Two servo drives stand side by side in a housing, and this is the lower half of its sleeve. The datum is the middle of the line between the undersides of the two lower corner posts, at the front plate's rear face. The posts' outer faces are 380 mm apart and run back 300 mm to the rear panel; at both ends the sleeve presses a 4 mm foam seal, 6 wide and laid close round the posts' outer faces, down to 2.7. The upper half meets this one at a height of 142.5 and is joined to it for good. Air blown in at the rear has to leave on both sides beside the gearboxes, which fill the first 100 mm, through filter guards 124 square (opening 116, four M4 on a 105 square). An M5 earth stud is needed within reach from the open rear. 300 a year, in a dusty hall.

I bend the half from 2 mm 5052 sheet: one blank, two bends, a plain channel. The alloy bends and welds well, and the seam to the upper half is dressed flush before coating.

The length is 300 less two squeezed seals, 294.6 mm. Inside, the channel clears the posts by 1 mm on each side, so it slides on but can't wander off the foam; that makes it 386 wide outside, with legs of 145.5.

Each leg has a 116 mm outlet, centred 75 mm from the front edge and 80 above the outer underside. There the air has passed the motors before it leaves beside the gearboxes. The guard then ends 3.5 mm below the weld seam and 13 mm from the front edge, so it lies on flat sheet all round. The earth stud's 5 mm hole is in the floor, 55 mm from the rear edge, and the sheet round it stays bare of powder.

CAD program (CadQuery, mm):

```python
"""Lower cover. The origin is the middle of its outer underside at the front edge, 3 below and 2.7 behind the brief's datum; y runs to the rear."""

import cadquery as cq

CLEARANCE = {3: 3.4, 4: 4.5, 5: 5.5, 6: 6.6, 8: 9, 10: 11, 12: 13.5}
PLATE_W = 400
PLATE_H = 305
CORNER_X, CORNER_Z = PLATE_W / 2 - 18, PLATE_H / 2 - 18
SHEET = 2
BEND_R = 2
COVER_PLAY = 1
POST_W = 16
POST_L = 300
POSTS_W, POSTS_H = 2 * CORNER_X + POST_W, 2 * CORNER_Z + POST_W
GASKET_T = 4
GASKET_SQUEEZE = 1.3
GASKET_GAP = GASKET_T - GASKET_SQUEEZE
COVER_L = POST_L - 2 * GASKET_GAP
COVER_W, COVER_LEG = POSTS_W + 2 * (COVER_PLAY + SHEET), POSTS_H / 2 + COVER_PLAY + SHEET
EARTH_STUD_D = 5
COVER_EARTH = (0, 240)
FAN_PITCH = 105
FAN_BORE = 116
OUTLET_Y, OUTLET_Z = 75, 80  # in the lower cover's sides, from its front edge and its underside
FAN_SCREWS = [(i * FAN_PITCH / 2, k * FAN_PITCH / 2) for i in (-1, 1) for k in (-1, 1)]
VENT_HOLES = [([(0, 0)], FAN_BORE), (FAN_SCREWS, CLEARANCE[4])]


def channel(width, height):
    """The section of a sheet with both edges folded up."""
    x, r = width / 2, BEND_R + SHEET
    return (
        cq.Workplane("XZ")
        .moveTo(-x, height)
        .lineTo(-x, r)
        .tangentArcPoint((r, -r))
        .lineTo(x - r, 0)
        .tangentArcPoint((r, r))
        .lineTo(x, height)
        .lineTo(x - SHEET, height)
        .lineTo(x - SHEET, r)
        .tangentArcPoint((-BEND_R, -BEND_R))
        .lineTo(r - x, SHEET)
        .tangentArcPoint((-BEND_R, BEND_R))
        .lineTo(SHEET - x, height)
        .close()
    )


cover = channel(COVER_W, COVER_LEG).extrude(-COVER_L)
cover = cover.cut(cq.Workplane("XY").moveTo(*COVER_EARTH).circle(EARTH_STUD_D / 2).extrude(SHEET))
for places, diameter in VENT_HOLES:
    cover = cover.cut(
        cq.Workplane("YZ", origin=(0, OUTLET_Y, OUTLET_Z))
        .pushPoints(places)
        .circle(diameter / 2)
        .extrude(COVER_W, both=True)
    )

result = cover
```
